The left hip drive of an exoskeleton must turn a slide that sits behind the wearer's thigh. This part is the structural link between the two.

Measured from the hip axis (forward, up) and outward from the body's middle:
- Hip flange, outer face 224 mm out: M5 screws come through it at (−19, −76), (−19, −94) and (15, −70). It has seats for 4 mm dowels at (−3, −70) and (−3, −84).
- Slide rail, front face 109 mm behind the axis, centred 106 mm out. Its M5 screws are 11 mm either side of centre, 127 and 146 mm down; its 4 mm dowels 18 mm either side, 136.5 mm down. Two M4 screws pass through on its centre, 125 and 148 mm down.
- An inner cover is held by one M3 screw at the rear outer corner, 104 mm down and 19° round the corner from the side.
- The thigh and its padding need a 65 mm radius round the rear outer corner, centred 31 mm behind the axis and 156 mm out.
- Torque: 40 Nm, 60 Nm peak, both ways.
- 60 a year.

The load starts beside the thigh and ends behind it, so the link has to turn a quarter round the leg. Milling that from a block would waste most of it. I cut the shape from 10 mm plate of 6061-T6 by laser, bend it to a 68 mm inner radius, and drill it in a jig.

Beside the thigh the hip's torque bends the plate in its own plane, where it is stiff. Behind the thigh the same torque twists it, and that sets the section. There it is 39.5 mm high: 40,000 / (0.28 × 39.5 × 10²) = 36 MPa of shear, or 54 MPa at the peak. No hole is made in the free stretch behind the thigh.

The edges slope down through the bend, from the flange's height to the rail's. The screws for flange and rail go into threads in the plate. Dowels are pressed in at both ends, so that the angle between hip and slide does not depend on the screws.

The part in CadQuery (millimetres):

```python
"""Upper thigh core L.

Drawn as the right one, from the hip axis and the body's middle: X forward, Y up, Z outward.
The last step mirrors it, so that X points rearward in the finished left one.
"""

import math
import cadquery as cq

PRESS = 0.02
CLEAR = {3: 3.4, 4: 4.5, 5: 5.5, 6: 6.6}
DOWEL_D = 4

# The plate runs along the body's side, turns a quarter round it and goes on behind it
X, Z, RADIUS, THICK = -31, 156, 68, 10
MIDDLE = RADIUS + THICK / 2
INNER = Z + RADIUS
FRONT = RADIUS - X

LUG_SCREWS, LUG_DOWELS = [(-19, -76), (-19, -94), (15, -70)], [(-3, -70), (-3, -84)]
UPPER_EDGES = ((-76, -100.5, -115.5), (-111, -137, -155))
UPPER_SIDE = [
    (X, UPPER_EDGES[1][0], 0),
    (0, -94, 40),
    (31, -70, 8),
    (24, -58, 3),
    (0, -63, 40),
    (-22, -60, 4),
    (X, UPPER_EDGES[0][0], 0),
]
LINER_SCREW = (-55, -104)  # distance along the plate's middle, height
CUFF_Z = 106
RAIL_HALF = 24
RAIL_SLOT_X = 11
RAIL_SCREWS = [(CUFF_Z + x, y) for x in (-RAIL_SLOT_X, RAIL_SLOT_X) for y in (-127, -146)]
CUFF_SCREWS = [(CUFF_Z, -125), (CUFF_Z, -148)]
RAIL_DOWELS = [(CUFF_Z - 18, -136.5), (CUFF_Z + 18, -136.5)]


def edge(heights, share):
    """An edge's height in the turn, from its heights at the start, the middle and the end."""
    start, middle, end = heights
    t = 2 * share - 1
    return middle + (end - start) / 2 * t + ((start + end) / 2 - middle) * t * t


def point(turn, y, depth):
    """A point in the turn, at a depth outward from the inner face."""
    r = RADIUS + depth
    return cq.Vector(X - r * math.sin(turn), y, Z + r * math.cos(turn))


def holes(plane, points, d):
    return cq.Workplane(plane).workplane(offset=-1).pushPoints(points).circle(d / 2).extrude(THICK + 2)


SIDE = cq.Plane((0, 0, INNER), (1, 0, 0), (0, 0, 1))
FROM_BEHIND = cq.Plane((-FRONT, 0, 0), (0, 0, 1), (-1, 0, 0))  # x outward, y up, level rearward

# The turn between two edges
sections = []
for k in range(9):
    top, low = (edge(heights, k / 8) for heights in UPPER_EDGES)
    corners = ((top, -1), (top, THICK + 1), (low, THICK + 1), (low, -1))
    sections.append(
        cq.Wire.makePolygon([point(k / 8 * math.pi / 2, y, depth) for y, depth in corners], close=True)
    )
ring = (
    cq.Workplane("XZ", origin=(X, 0, Z))
    .circle(RADIUS + THICK)
    .circle(RADIUS)
    .extrude(400, both=True)
)
turn = cq.Workplane(obj=cq.Solid.makeLoft(sections)).intersect(ring)

# The flat side
side = cq.Workplane(SIDE).polyline([(x, y) for x, y, _ in UPPER_SIDE]).close().extrude(THICK)
for x, y, radius in UPPER_SIDE:
    if radius:
        corner = cq.selectors.NearestToPointSelector((x, y, INNER + THICK / 2))
        side = side.edges("|Z").edges(corner).fillet(radius)

# The flat behind, which reaches in to the rail's edge
end = CUFF_Z - RAIL_HALF
top, low = UPPER_EDGES[0][2], UPPER_EDGES[1][2]
tail = (
    cq.Workplane(FROM_BEHIND)
    .polyline([(Z, top), (end, top), (end, low), (Z, low)])
    .close()
    .extrude(THICK)
    .edges("|X")
    .edges("<Z")
    .fillet(4)
)

# The plane on the core's inner face at the liner screw, looking outward
s, y = LINER_SCREW
angle = (X - s) / MIDDLE
liner = cq.Plane(
    point(angle, y, 0),
    (math.cos(angle), 0, math.sin(angle)),
    (-math.sin(angle), 0, math.cos(angle)),
)

right = (
    turn.union(side)
    .union(tail)
    .cut(holes(SIDE, LUG_SCREWS, 5))
    .cut(holes(SIDE, LUG_DOWELS, DOWEL_D - PRESS))
    .cut(holes(FROM_BEHIND, RAIL_DOWELS, DOWEL_D - PRESS))
    .cut(holes(FROM_BEHIND, RAIL_SCREWS, 5))
    .cut(holes(FROM_BEHIND, CUFF_SCREWS, CLEAR[4]))
    .cut(holes(liner, [(0, 0)], 3))
)

result = right.mirror("YZ")
```
